Oil comes back to the dumper's tank through a port high in its right wall and must not splash or draw in air. Design the part that leads it down. Take the port's centre on the wall's outer face as datum.

The wall is 3.2 mm thick with a 16 mm hole. The opposite wall's inner face is 98 mm away and the floor 145 mm down. The oil's surface lies 20 to 40 mm below the port, depending on the cylinders. The suction strainer stands about 170 mm further along the tank. Flow is up to 15 l/min, when the shovel's cylinders retract. The part stays with the tank's upper half, which is lifted off for cleaning. 400 a year.

A bent tube is enough: S235, 15.875 mm outside with a 1.2 mm wall. It fits the 16 mm hole and is welded there, so it lifts off with the tank's upper half. Its 13.5 mm bore carries 15 l/min at about 1.8 m/s, under the 2 to 3 m/s that is usual in return lines.

It starts 1 mm inside the wall's outer face, runs 62 mm inward and turns straight down for 110 mm. The outlet is at least 70 mm under the surface with the oil at its lowest, and 35 mm above the floor, so it neither draws air nor blows up what has settled. It comes down at the port's end of the tank, which leaves the full distance to the strainer for bubbles to rise.

The bend's radius is 31.75 mm, two diameters, with straight tube on both sides for the bender to grip.

The model, in CadQuery:

```python
"""Drop pipe. The origin is the centre of its upper end, 1 mm inside the outer face of the tank's wall; x points out of the tank, z up."""

import cadquery as cq

DROP_PIPE, DROP_PATH = (15.875, 1.2), [(0, 0), (-62, 0), (-62, -110)]  # path in XZ

d, wall = DROP_PIPE
r = 31.75
start, corner, end = DROP_PATH

path = (
    cq.Workplane("XZ")
    .moveTo(*start)
    .lineTo(corner[0] + r, corner[1])
    .tangentArcPoint((corner[0], corner[1] - r), relative=False)
    .lineTo(*end)
)

result = cq.Workplane("ZY").circle(d / 2).circle(d / 2 - wall).sweep(path)
```
